Design the metal frame of a swing-down handle that unlatches a pluggable module and then pulls it out. Positions in millimetres: x from the middle, y from the module's front, z from its lowest point.

- It turns 75 degrees, top forward, on pins of 1.5 diameter at y 3.3, z 2.3, whose heads start at x 8.8.
- It carries two drive pins with 1.1 shanks at y 7.4, z 3.1.
- Latch plates stand inside it, outer faces at x 8.1. Each has a dimple 0.25 high and 1.1 across its foot at y 5.35, z 9.1, which must hold the handle shut.
- A plastic grip, z 11.45 to 13.15, surrounds its top. At the middle the grip spans y 2.5 to 5.4 and shares the bending.
- The nose below is 15 wide and reaches z 11.
- The pull is 30 N, spread over 10 mm of the grip.
- Width limit 19; 100,000 a year.

The frame has to spring over the dimples and stay straight under the pull, so it is 301 spring strip, 0.5 thick, stamped and bent in a progressive die. Its bends have an inside radius of 2.0, four thicknesses, as hard strip needs.

The cheeks' outer faces are at x 8.7, which leaves 0.1 to the latch plates and 0.1 to the pin heads. The dimples overlap the cheeks by 0.15. Each sits in a slot 1.5 wide, between the neck and a finger 1.4 wide, and the finger must ride over it before the handle opens.

The bar is 1.7 wide at its middle. With hinged ends 16.9 apart, the pull gives 89 N·mm, or 1,250 MPa in the bar alone. The grip takes a quarter to a half, which leaves roughly 600 to 950 MPa. That is work for hard strip, and should be tested.

Below the pivot hole 1.4 of metal remains to take the pull.

CAD program (OpenSCAD, mm):

```openscad
// Bail.

$fn = 96;

WIDTH = 18.35;
HALF = WIDTH / 2;
PIVOT = [3.3, 2.3];
CAM = [7.4, 3.1];
PIVOT_D = 1.5;
CAM_HOLE = 1.15;
PIN_PLAY = 0.1;
BAIL_T = 0.5;
CHEEK_X = 8.7;
CHEEK_Z = 0.1;
CHEEK_FRONT = 1.8;
CHEEK_END = 8.9;
BAIL_R = 4 * BAIL_T;  // as spring strip asks, so the necks lean in just under the grip
NECK_END = 4.35;
FINGER_FROM = 5.85;
FINGER_TO = 7.25;
FINGER_ROOT = 7.4;
FINGER_TOP = 10.1;
GRIP_Z = 11.45;
GRIP_T = 1.7;
BAR_TOP = GRIP_Z + (GRIP_T + BAIL_T) / 2;
CHEEK_OUTLINE = [  // y, z, radius: from the front of the neck round to its back
    [CHEEK_FRONT, CHEEK_Z, 1.3], [FINGER_TO, CHEEK_Z, 0.5],
    [CHEEK_END, 1.7, 1], [CHEEK_END, 5.3, 1], [FINGER_TO, 6.9, 1],
    [FINGER_TO, FINGER_TOP, 0.65], [FINGER_FROM, FINGER_TOP, 0.65],
    [FINGER_FROM, FINGER_ROOT, 0.7], [NECK_END, FINGER_ROOT, 0.7]
];
BAR_FRONT = [[2.6, 3.05, 4], [6, CHEEK_FRONT, 1]];  // x, y, radius: the bar follows the grip's scallop
BAR_BACK = [[6, NECK_END, 1], [5, 4.75, 1]];
eps = 0.01;

inner = CHEEK_X - BAIL_T;
bend_foot = BAR_TOP - BAIL_T - BAIL_R;

function xy(c) = [c[0], c[1]];
function unit(v) = v / norm(v);

// Points of the arc that rounds corner b between its neighbours a and c.
function arc(a, b, c, r) =
    let (
        u = unit(a - b),
        v = unit(c - b),
        half_angle = acos(u * v) / 2,
        centre = b + unit(u + v) * r / sin(half_angle),
        first = b + u * r / tan(half_angle) - centre,
        start = atan2(first[1], first[0]),
        sweep = (180 - 2 * half_angle) * sign(cross(-u, v)),
        steps = ceil($fn * abs(sweep) / 360)
    )
    [for (i = [0:steps]) centre + r * [cos(start + sweep * i / steps), sin(start + sweep * i / steps)]];

// A flat shape with rounded corners.
module outline(corners) {
    n = len(corners);
    polygon([
        for (i = [0:n - 1])
            let (c = corners[i])
            each len(c) > 2
                ? arc(xy(corners[(i + n - 1) % n]), xy(c), xy(corners[(i + 1) % n]), c[2])
                : [c]
    ]);
}

// Corners of one half, and then of the other.
function mirrored(half) = concat(half, [
    for (i = [len(half) - 1:-1:0])
        [for (j = [0:len(half[i]) - 1]) j == 0 ? -half[i][j] : half[i][j]]
]);

module strip() {
    translate([0, CHEEK_END, 0])
        rotate([90, 0, 0])
            linear_extrude(CHEEK_END)
                outline(mirrored([
                    [CHEEK_X, BAR_TOP, BAIL_R + BAIL_T], [CHEEK_X, bend_foot - 0.1],
                    [inner, bend_foot - 0.1], [inner, BAR_TOP - BAIL_T, BAIL_R]
                ]));
}

module bar() {
    linear_extrude(BAR_TOP + eps)
        outline(mirrored(concat(BAR_FRONT, [[HALF, CHEEK_FRONT], [HALF, NECK_END]], BAR_BACK)));
}

module cheek() {
    translate([inner, 0, 0])
        rotate([90, 0, 90])
            linear_extrude(BAIL_T)
                difference() {
                    outline(concat([[CHEEK_FRONT, bend_foot]], CHEEK_OUTLINE, [[NECK_END, bend_foot]]));
                    translate(PIVOT) circle(d = PIVOT_D + PIN_PLAY);
                    translate(CAM) circle(d = CAM_HOLE);
                }
}

module bail() {
    intersection() {
        strip();
        bar();
    }
    cheek();
    mirror([1, 0, 0]) cheek();
}

bail();
```
